The front slot of a vertical linear axis must stay shut against dust while a carriage travels along it. This part is the flexible cover; the carriage passes beneath it. Show it fitted, with the carriage's middle at 114 mm. Lengths run from the body's motor end.

- The slot is 50 mm wide. Magnet strips 3 mm wide lie 28.5 mm either side of its middle, in the flat lips that carry the cover.
- M3 screws at 5 and 458 mm, 18 mm either side of the middle, hold the ends under plates 9 mm wide. Slack must be adjustable.
- Rollers 38 mm either side of the carriage's middle lift the cover's underside 7.4 mm off the lips. Rollers at 74 mm press it down again.
- The channel through the carriage is 63 mm wide.
- 0.5 m/s, two shifts a day. It must not crack from bending.
- 600 a year.

Hard-rolled 301 is springy, stainless and magnetic enough to cling to the lips. I cut it by laser from 0.1 mm foil.

Thickness is settled by the climb between the rollers: 7.4 mm up in 36 mm. Two equal arcs with a 1 mm flat between them make an even curve, of about 46 mm radius. The stress is then 193,000 × 0.1 / (2 × 46) = 210 MPa, of the 350 MPa that its cut edges endure. Foil of 0.2 mm would double that and pass the limit.

A width of 62 mm covers both magnets, overlaps the slot by 6 mm a side and leaves 0.5 mm a side in the channel. The ends finish flush with the clamping plates, at 0.5 and 462.5 mm; laid flat, the strip is about 464 mm long. It has round 3.4 mm holes at the motor end and slots 2 mm longer at the other, where the slack is set.

The model, in build123d:

```python
"""Z strip."""

import math
from dataclasses import dataclass
from functools import cache
from typing import NamedTuple
from build123d import *

H = Vector(0, 1, 0)
SIDES = (-1, 1)
DEPTH = 65                      # mounting face to the lips that the strip lies on
MOUNT_PITCH = 116
OVERTRAVEL = 6                  # from the end of the stroke to the buffer
DOWEL_SLOT = 0.6                # the second hole for a pair of dowels is so much longer than wide
LOCKNUT_AT = 56
LOCKNUT_L = 16
SPACER_L = 6
BEARING_W = 8
RETAINER_NOSE = 2.5
RETAINER_GAP = 0.4              # under its flange, so that its nose bears on the outer rings
BUFFER_L = 18
BUFFER_SEAT = 4
NUT_FLANGE_T = 10
BEARINGS_AT = LOCKNUT_AT + LOCKNUT_L + SPACER_L
RETAINER_AT = BEARINGS_AT + 2 * BEARING_W
STRIP_T = 0.1                   # hard-rolled foil: Z's rollers bend it to R46, which is 210 MPa of the 350 that it endures
STRIP_LIFT = 7.4
STRIP_SLOT = 2                  # at the idle end, to set its slack
CLAMP_W = 9
END_CAP_L = 15
END_CAP_FLOOR = 3
IDLE_T = END_CAP_L - END_CAP_FLOOR
NIPPLE_U = 13
NUT_PORT = 10                   # the nut's oil hole, from the end of its body
SENSOR_FIRST = 16
SENSOR_STEP = 28.5
TRIP = 2                        # a limit switch trips so far beyond the stroke


class Guide(NamedTuple):
    """A profile rail and its block, to catalogue sizes."""
    rail_w: float
    rail_h: float
    pitch: float
    screw: int
    sink: float
    block_w: float
    block_l: float
    height: float
    gap: float
    holes: float
    thread: float
    port: float                 # for grease, on top of one end cap, from the block's middle


@dataclass(frozen=True)
class Module:
    name: str
    length: float               # of the base
    width: float
    upper: float                # width above the shoulders
    shoulder: float
    mount_w: float              # the line of the mounting holes in each shoulder
    hole_w: float               # and of the holes in its ends
    first_hole: float
    strip: float
    clamp_w: float              # the screws of the strip clamps
    stroke: float
    home: float                 # middle of the carriage at the motor end of its stroke
    pose: float
    block_t: float
    block_top: float
    housing: tuple              # width, top, length
    brake: bool
    pads: tuple                 # w of their holes, pitch, length, inner and outer w
    cap: tuple                  # half length, its flat part, half width and height at the ends
    cap_screws: tuple           # of the end cap
    flag: tuple                 # u of the ends of the blade that trips the switches, from the carriage's middle
    sensor_h: float             # the face that the switches stand on
    # all that follows lies inside, but for the clips and the plug
    lead: float
    nut_l: float
    guide: Guide
    rail_w: float
    rail_seat: float
    rail_span: tuple
    cavity: tuple               # half widths below, above and between the lips; h of the knee
    magnet_w: float
    end_wall: float             # of the end cap
    saddle: tuple               # toward the motor, toward the idle end, half width, underside
    block_pitch: float
    table_screws: tuple         # w and u of each pair
    table_dowels: tuple
    guide_feed: tuple           # w and u of the grease's way from its inlet to the groove across the saddle
    nut_feed: tuple             # and from the other inlet to the middle line
    rollers: tuple              # u of the lifting and of the pressing roller, outer w of the horns
    housing_screws: tuple
    clips: tuple
    plug_u: float               # where the leads of the switches enter their plug

    @property
    def flange(self):
        """u of the motor's flange face."""
        return -self.block_t - self.housing[2]

    @property
    def boss_l(self):
        return self.flange + RETAINER_AT + RETAINER_NOSE - RETAINER_GAP

    @property
    def idle_boss_l(self):
        """It brings the idle-end buffer to where the nut's flange meets it."""
        return self.length - BUFFER_L + BUFFER_SEAT - (self.home + self.stroke + OVERTRAVEL + self.saddle[1] + NUT_FLANGE_T)

    @property
    def saddle_seat(self):
        return self.rail_seat + self.guide.height

    @property
    def blocks(self):
        middle = (self.saddle[1] - self.saddle[0]) / 2
        return [(s * self.rail_w, middle + k * self.block_pitch / 2) for s in SIDES for k in SIDES]

    @property
    def ports(self):
        """The blocks' grease ports face each other."""
        return [(w, u - math.copysign(self.guide.port, u)) for w, u in self.blocks]

    @property
    def nut_port(self):
        return self.saddle[1] + NUT_FLANGE_T - self.nut_l + NUT_PORT

    @property
    def mounts(self):
        return list(range(self.first_hole, self.length, MOUNT_PITCH))

    @property
    def clamps(self):
        """u of the two strip clamps: on the bearing block's boss where the block stands proud, else on its plate."""
        return (CLAMP_W / 2 + 0.5 if self.block_top > DEPTH else CLAMP_W / 2 + 0.5 - self.block_t, self.length + IDLE_T / 2)

    @property
    def sensor_rails(self):
        return (self.home - TRIP + self.flag[0] - SENSOR_FIRST, self.home + self.stroke + TRIP + self.flag[1] - SENSOR_FIRST)

    @property
    def sensors(self):
        """u of the motor-end limit, the home switch and the idle-end limit."""
        near, far = (u + SENSOR_FIRST for u in self.sensor_rails)
        return (near, near + SENSOR_STEP, far)


Z = Module("Z", length=452, width=108, upper=74, shoulder=40, mount_w=46, hole_w=46, first_hole=24, strip=62, clamp_w=18,
           stroke=250, home=101, pose=114, block_t=15, block_top=77, housing=(66, 75, 69), brake=True,
           pads=(38, 44, 19, 31.5, 45), cap=(81, 56, 42, 74.5), cap_screws=((27, 54), (37, 9)), flag=(5, 18), sensor_h=26,
           lead=10, nut_l=47, guide=Guide(12, 8, 25, 3, 4.5, 27, 45.4, 13, 3, 20, 3.5, 19), rail_w=18, rail_seat=7,
           rail_span=(20, 420), cavity=(36, 33, 25, 33), magnet_w=28.5, end_wall=3, saddle=(61, 54, 23.5, 17), block_pitch=54,
           table_screws=((17.5, -22), (17.5, 22)), table_dowels=((0, -27), (17.5, 13)),
           guide_feed=((-12, -NIPPLE_U), (0, -NIPPLE_U), (0, -3.5)), nut_feed=((-18, NIPPLE_U), (-4, 27)),
           rollers=(38, 74, 37.5), housing_screws=((26, 10), (26, 68)), clips=(215, 310), plug_u=48)
CLEARANCE = {3: 3.4, 4: 4.5, 5: 5.5, 6: 6.6, 8: 9}
POINT = 118


class Bore(NamedTuple):
    """One drilled hole, with what is done to it afterwards."""
    at: Vector
    along: Vector
    drill: float
    depth: float                # at full diameter
    through: bool = False
    tap: int = 0
    ream: float = 0
    finished: float = 0         # depth of the thread, or of the reamed part
    sink: float = 0
    sink_depth: float = 0
    cone: float = 0
    slot: Vector = None         # it is milled to a short slot that way, in place of reaming


def drilled(points, along, d, depth, through=True):
    return [Bore(Vector(p), along, d, depth, through) for p in points]


def turned(profile):
    """The solid that a profile of (radius, z) makes about Z."""
    with BuildPart() as body:
        with BuildSketch(Plane.XZ):
            with BuildLine():
                Polyline(*profile, close=True)
            make_face()
        revolve(axis=Axis.Z)
    return body.part


@cache
def hole_shape(drill, depth, through, tap, ream, finished, sink, sink_depth, cone):
    r, wide = drill / 2, (tap or ream or drill) / 2
    if sink:
        wall = [(sink / 2, 0), (sink / 2, sink_depth), (wide, sink_depth)]
    elif cone:
        wall = [(cone / 2, 0), (wide, cone / 2 - wide)]
    else:
        wall = [(wide + 0.3, 0), (wide, 0.3)] if ream else [(wide, 0)]
    wall += [(wide, finished), (r, finished), (r, depth)] if 0 < finished < depth else [(wide, depth)]
    return turned([(0, 0), *wall, (0, depth if through else depth + r / math.tan(math.radians(POINT / 2)))])


def hole_room(b):
    if b.slot is None:
        return Plane(b.at, z_dir=b.along).location * hole_shape(*b[2:-1])
    with BuildPart() as room:
        with BuildSketch():
            SlotCenterToCenter(DOWEL_SLOT, b.ream)
        extrude(amount=b.finished)
        add(hole_shape(*b._replace(ream=0, finished=0, cone=b.ream + 0.6)[2:-1]))
    return Plane(b.at, x_dir=b.slot, z_dir=b.along).location * room.part


def holes(*groups):
    """Cuts lists of Bore into the part that is being built."""
    add([hole_room(b) for group in groups for b in group], mode=Mode.SUBTRACT)


def plan(h):
    """The plane of plan views, (u, w)."""
    return Plane.ZX.offset(h)


def strip_ramp(m):
    """Radius and angle of the two arcs by which the strip climbs from a pressing to a lifting roller, and the flat between them."""
    run, flat = m.rollers[1] - m.rollers[0], 1
    low, high = 0, math.pi / 2
    for _ in range(50):
        a = (low + high) / 2
        r = (run - flat * math.cos(a)) / 2 / math.sin(a)
        low, high = (a, high) if 2 * r * (1 - math.cos(a)) + flat * math.sin(a) < STRIP_LIFT else (low, a)
    return r, a, flat


def clamp_points(m, h, ends=(0, 1)):
    return [(s * m.clamp_w, h, m.clamps[k]) for k in ends for s in SIDES]


m = Z

(r, a, _), (start, end), (lift, press, _) = strip_ramp(m), m.clamps, m.rollers
low, high = DEPTH + STRIP_T / 2, DEPTH + STRIP_LIFT + STRIP_T / 2
dh, du = r * (1 - math.cos(a)), r * math.sin(a)
with BuildPart() as part:
    with BuildSketch(Plane.YZ):
        with BuildLine() as path:
            Line((high, m.pose - lift), (high, m.pose + lift))
            for s, tip in ((-1, start - CLAMP_W / 2), (1, end + CLAMP_W / 2)):
                upper = TangentArc((high, m.pose + s * lift), (high - dh, m.pose + s * (lift + du)), tangent=(0, s))
                lower = TangentArc((low, m.pose + s * press), (low + dh, m.pose + s * (press - du)), tangent=(0, -s))
                Line(upper @ 1, lower @ 1)
                Line(lower @ 0, (low, tip))
        trace(path.wire(), line_width=STRIP_T)
    extrude(amount=m.strip / 2, both=True)
    holes(drilled(clamp_points(m, DEPTH + STRIP_T, [0]), -H, CLEARANCE[3], STRIP_T))
    with BuildSketch(plan(DEPTH)):
        with Locations([(u, w) for w, _, u in clamp_points(m, DEPTH, [1])]):
            SlotCenterToCenter(STRIP_SLOT, CLEARANCE[3])
    extrude(amount=STRIP_T, mode=Mode.SUBTRACT)

result = part.part
```
